This part keeps feet off a mower's blades from the front and stops obstacles over 50 mm high. Coordinates: x from the centreline, y ahead of the drive axle, z above ground.

- It hangs under a flat chassis floor at z 110, which ends at y 390. Two bosses for 4.2 mm screws open there at x ±56, y 372.
- The blades sweep up to y 305.
- Cover x ±80 at least, with no opening wider than 35 mm; keep 40 mm clear of the ground.
- A bumper slides back over it, leaving free: below z 120 up to y 427 within x ±70, further out to y 412 at x ±70 and 409 at x ±86; above z 120 up to y 416 within x ±49 and y 412 within x ±60.
- Load: up to 240 N from a kerb at the lowest edge.
- Wet grass, stones, sun. 3,000 a year.

A kerb pushes the lowest edge back and tries to prise the part off its screws. So the 3 mm shelf runs back under the floor to y 322, 50 mm behind them, and its heel bears on the floor. The two screws then share 240 × 62 / 50 = 298 N.

PP-GF30 is tough, takes up no water and moulds with the ribs in one piece. The wall stands at y 394, 87 mm ahead of the blades, and ends 48 mm above the ground. Five round-headed gaps, about 29 mm wide at the foot, leave six teeth, so grass passes.

Each tooth has a 3.2 mm rib behind it that deepens upward and runs on under the shelf. With the load shared by all six, a tooth sees about 10 MPa at its root; a stone on one tooth could bring it near 60. That, and a toe under the edge, must be tested. Four stepped ribs stand on the shelf.

CAD program (CadQuery, mm):

```python
"""Front comb."""

import math
import cadquery as cq


def both(half):
    """The corners of a symmetric outline, from those of its right half."""
    return [*half, *((-x, y) for x, y in reversed(half))]


WALL = 3
CLEAR_D = {2.2: 2.6, 2.5: 2.9, 2.9: 3.3, 3: 3.4, 3.5: 4, 4: 4.5, 4.2: 4.7, 5: 5.5, 6: 6.6}
COVE = 1.5
FRONT_FLOOR = 110
COMB_SCREWS = [(56, 372), (-56, 372)]
TOOTH_PITCH = 32
TOOTH_RIB = 3.2


def rib(x, y, length, width, z0, z1, draft):
    """A rectangular rib from z0 to z1; its sides lean in by the draft on the way."""
    lean = abs(z1 - z0) * math.tan(math.radians(draft))
    return (
        cq.Workplane("XY", origin=(x, y, z0))
        .rect(length, width)
        .workplane(offset=z1 - z0)
        .rect(length - 2 * lean, width - 2 * lean)
        .loft(ruled=True)
    )


def arch(middle, width, foot, top):
    """A round-headed gap between two teeth, wider at its foot."""
    r = width / 2
    return (
        cq.Workplane("XZ", origin=(0, COMB_Y + 6, 0))
        .polyline([(middle - r - 1, foot), (middle + r + 1, foot), (middle + r - 1, top), (middle - r + 1, top)])
        .close()
        .extrude(12)
        .edges("|Y and >Z")
        .fillet(r - 1.5)
    )


COMB_Y, COMB_HALF, COMB_FOOT = 394, 84, 48
COMB_BACK = 322  # the shelf's heel, which bears on the chassis's floor when the teeth meet a kerb
COMB_TEETH = [TOOTH_PITCH * (k - 2.5) for k in range(6)]

under = FRONT_FLOOR - WALL
comb = (
    cq.Workplane("XY", origin=(0, 0, under))
    .polyline(both([(COMB_HALF + 2, COMB_BACK), (COMB_HALF + 2, COMB_Y + 6), (50, 426)]))
    .close()
    .extrude(WALL)
    .edges("|Z exc (<Y or >Y)")
    .fillet(3)
    .edges("|Z and <Y")
    .fillet(4)
    .edges("|Z and >Y")
    .fillet(6)
)

# Stepped ribs above the shelf, and the toothed wall below it
for y, half, top in ((396, 56, 142), (405, 52, 134), (414, 48, 126), (423, 44, 118)):
    comb = comb.union(rib(0, y, 2 * half, 2.8, FRONT_FLOOR - 1, top, 0.7))
comb = comb.union(rib(0, COMB_Y, 2 * COMB_HALF, 3.4, under + 1, COMB_FOOT, 0.6))

# A rib behind each tooth, which runs back under the shelf
fin = (
    cq.Workplane("YZ")
    .polyline([
        (COMB_BACK + 2, under + 1),
        (COMB_BACK + 2, under - 5),
        (COMB_Y - 18, under - 15),
        (COMB_Y - 8, COMB_FOOT),
        (COMB_Y, COMB_FOOT),
        (COMB_Y, under + 1),
    ])
    .close()
    .extrude(COMB_HALF, both=True)
)
for x in COMB_TEETH:
    blade = rib(x, (COMB_BACK + COMB_Y + 1) / 2, TOOTH_RIB, COMB_Y + 1 - COMB_BACK, under + 1, COMB_FOOT, 0.6)
    comb = comb.union(blade.intersect(fin))

# The sharp inside corners: around the ribs' roots on the shelf, between fins and wall, and in each fin's bend
shelf_faces = comb.faces("|Z").filter(lambda f: len(f.innerWires()) > 0).vals()
roots = [edge for face in shelf_faces for wire in face.innerWires() for edge in wire.Edges()]
fin_to_wall = comb.edges(
    cq.selectors.BoxSelector((-82.5, COMB_Y - 2, 60), (82.5, COMB_Y - 0.5, 90))
).vals()
fin_bends = comb.edges(
    cq.selectors.BoxSelector((-83, COMB_Y - 19, under - 16), (83, COMB_Y - 17, under - 14))
).vals()
comb = comb.newObject(roots + fin_to_wall + fin_bends).fillet(COVE)

for x in COMB_TEETH[:-1]:
    comb = comb.cut(arch(x + TOOTH_PITCH / 2, 27, COMB_FOOT - 2, 76))
comb = comb.cut(
    cq.Workplane("XY", origin=(0, 0, under))
    .pushPoints(COMB_SCREWS)
    .circle(CLEAR_D[4.2] / 2)
    .extrude(WALL)
)

result = comb
```
